- Floor pan of a small indoor robot: it shields the drive from below and locates two removable side panels.
- Datum: floor level, midway between the axles; x rearward, y right, z up.
- It hangs from faces at z 4.2, with M2 threads at (−48.4, ±7.5) and (26.3, 0).
- Side panels: pegs 8 × 1.2 mm at x −11 and 13, y ±21.2. Panel tabs 10 mm long, at the same x, fill y 25.5 to 26.5 on each side.
- Front tyres, when steered, come in to y ±13 between x −52 and −28. Rear tyres start at x 28.8, y ±17.5.
- A gear at x 40, y 8.95 to 11.35, reaches down to z 3.25. An encoder disc at y −11.3 reaches z 4.7.
- Floor joints are 2 mm high.
- Panels come off daily by hand. 20 a year.

The neighbours leave a flat layer between the 2 mm floor joints and z 4.2. A 1 mm sheet fills z 3.2 to 4.2 and needs no bends. ABS is tough enough for daily panel changes, doesn't conduct near the electronics, and cuts by laser in one pass. The cut gives off styrene and hydrogen cyanide, so it goes only to a laser shop that accepts ABS and extracts the fumes.

The plan follows the wheels. It is 24.6 mm wide between the front tyres, 53 mm in the middle, and 28 mm at the tail. The tail runs on to x 43.5 as a skid under the encoder disc and beside the gear.

The gear dips into the sheet's own thickness, so it runs in an open notch 3.8 mm wide.

Slots of 8.5 × 1.7 mm take the panels' pegs with 0.25 mm of play all round. Notches in the side edges take the tabs, so the panels can't slide along the robot.

The screw holes are 2.4 mm for M2, enough for small position errors between front and rear supports. Outline corners, except at the tab notches, are rounded to 0.8 mm.

The part in build123d (millimetres):

```python
"""Undertray. Its underside lies on z = 0 here, which is 3.2 above the floor; x and y are the robot's."""

from build123d import *

SIDES = (-1, 1)  # left, right
CLEAR = {1.6: 1.8, 2: 2.2, 2.5: 2.7, 3: 3.2}
TYRE_D = 22
NOSE_X = -51.7
END_PLAY = 0.1
SHELL_T = 1
PANEL_Y = 25.5  # inner face
TRAY_TAIL = [(22, 14), (43.5, 14)]  # a skid under the encoder disc and beside the gear
TRAY_EDGE = [(NOSE_X, 12.3), (-25.6, 12.3), (-23.4, 14), (-22.6, PANEL_Y + SHELL_T), (22, PANEL_Y + SHELL_T), *TRAY_TAIL]
TRAY_NOTCH_X, TRAY_NOTCH_W = 35, 3.8  # the gear runs in it
PANEL_TABS, PANEL_TAB_L, TAB_PLAY = (-11, 13), 10, 0.25
FOOT_L = 8
FOOT_W = 4.9
FOOT_T = 1.2
FOOT_PEG_Y = PANEL_Y - FOOT_W + FOOT_T / 2
PILLAR_X = -48.4
PILLAR_Y = 7.5
BEAM_SCREWS = [(PILLAR_X, s * PILLAR_Y) for s in SIDES]
CARRIER_HALF = 8.6
CARRIER_SCREW_X = (26.3, 47)
TRAY_SCREWS = BEAM_SCREWS + [(CARRIER_SCREW_X[0], 0)]
COLLAR_Y = CARRIER_HALF + END_PLAY / 2  # the bearings' outer faces
COLLAR_NOSE = 0.3
GEAR_W = 2.4
GEAR_Y = COLLAR_Y + COLLAR_NOSE  # the gear's inner face


def mirrored(half):
    """A closed outline from its right half, nose to tail."""
    return [(x, -y) for x, y in half] + half[::-1]


def tray_outline():
    with BuildSketch() as outline:
        Polygon(*mirrored(TRAY_EDGE), align=None)
        with Locations((TRAY_NOTCH_X, GEAR_Y + GEAR_W / 2)):
            Rectangle(TYRE_D, TRAY_NOTCH_W, align=(Align.MIN, Align.CENTER), mode=Mode.SUBTRACT)
        fillet(outline.vertices(), SHELL_T * 0.8)
        with Locations(*[(x, s * (PANEL_Y + SHELL_T)) for x in PANEL_TABS for s in SIDES]):
            Rectangle(PANEL_TAB_L + 2 * TAB_PLAY, 2 * SHELL_T, mode=Mode.SUBTRACT)
        with Locations(*[(x, s * FOOT_PEG_Y) for x in PANEL_TABS for s in SIDES]):
            Rectangle(FOOT_L + 2 * TAB_PLAY, FOOT_T + 2 * TAB_PLAY, mode=Mode.SUBTRACT)
        with Locations(*TRAY_SCREWS):
            Circle(CLEAR[2] / 2 + 0.1, mode=Mode.SUBTRACT)
    return outline.sketch


with BuildPart() as tray:
    extrude(tray_outline(), SHELL_T, dir=(0, 0, 1))

result = tray.part
```
